Each powder channel of our seasoning machine needs a feed screw that delivers 8 g of salt (1.2 g/ml) in 3 s at 80 rpm, toward the spout, turning anticlockwise seen from the drive end.

Datum: x along the axis, 0 at the middle of the machine, spout end first.

- Shaft: 8 mm stainless, right through, knurled near x 143; the screw must be fast on it
- Nose bearing: ends at x 13
- Spout: 21 mm bore, x 18 to 29.5
- Trough: 11 mm radius, x 29.5 to 146
- Drive-end bearing: 20 mm flange with its face at x 144.7, takes thrust
- Stirring wheel: 14 fingers on a 33 mm radius, centre at x 97.75, 39.5 above the axis; the screw must turn it by one finger a turn

A jam brings 2 N m. The screw is washed daily. Make 3,000 a year.

The dose needs 6.7 ml in four turns, or 1.7 ml a turn. With 20 mm outside, an 11 mm core and a 14 mm lead the screw sweeps 3.1 ml a turn, about 2.5 ml after its flights. The lead also suits the wheel: 14 fingers 14 mm apart make a pitch radius of 31 mm, inside the tips. The tips stay 1 mm off the core.

Acetal is moulded over the shaft and shrinks onto it, so it needs no pin or glue. A true helix would lock in a two-part mould, so each turn is two slanted half discs that draw straight out. They taper from 3.2 mm at the axis to 2.1 mm at the rim. At x 97.75 the gap between flights faces up, to take a finger.

A 2.2 mm collar at the drive end covers the knurl and runs on the bearing's flange. At 2 N m the grip under it carries about 9 MPa.

The model, in build123d:

```python
"""Powder screw. Moulded over its shaft. The right-handed flights are slanted half discs, which draw out of a two-part mould."""

from math import atan, degrees
from build123d import *

HOPPER_IN = 24
HOPPER_OUT = 185
SCREW_D = 20
SCREW_CORE = 11
LEAD = 14
FLIGHT = (3.2, 2)
NOSE_X = 13.5
COLLAR_X = 142.4
COLLAR_T = 2.2
JOURNAL = 8
GUARD_PITCH = 13.5
HOPPER_X = (HOPPER_IN + HOPPER_OUT) / 2
WHEEL_X = HOPPER_X - GUARD_PITCH / 2


def turned(*profile, plane=Plane.XY, mode=Mode.ADD):
    """Revolves a profile of (radius, height) about the plane's normal."""
    with BuildSketch(Plane(plane.origin, plane.x_dir, -plane.y_dir)) as section:
        with BuildLine():
            Polyline(*profile, close=True)
        make_face()
    revolve(section.sketch, Axis(plane.origin, plane.z_dir), mode=mode)


def drafted(*levels, at=(0, 0), mode=Mode.ADD):
    """A rounded box with draft, through levels of (height, length, width, corner radius)."""
    sections = []
    for z, length, width, r in levels:
        with BuildSketch(Plane((*at, z))) as section:
            RectangleRounded(length, width, r) if r else Rectangle(length, width)
        sections.append(section.sketch)
    loft(sections, ruled=True, mode=mode)


r, core, back = SCREW_D / 2, SCREW_CORE / 2, COLLAR_X + COLLAR_T
first = WHEEL_X + LEAD / 2 - 6 * LEAD
with BuildPart() as flight:
    drafted((0, FLIGHT[0], SCREW_D + 4, 0), (r + 1, FLIGHT[1], SCREW_D + 4, 0))
with BuildPart() as screw:
    with Locations(*[Pos(first + k * LEAD / 2) * Rot(X=180 * k) * Rot(Z=degrees(atan(LEAD / 2 / SCREW_D))) for k in range(18)]):
        add(flight.part)
    turned((0, NOSE_X), (core, NOSE_X), (core, COLLAR_X), (r + 1, COLLAR_X + 0.4), (r + 1, back + 1), (0, back + 1), plane=Plane.YZ)
    turned((JOURNAL / 2, 0), (r, 0), (r, back - 0.1), (JOURNAL / 2, back), plane=Plane.YZ, mode=Mode.INTERSECT)

result = screw.part
```
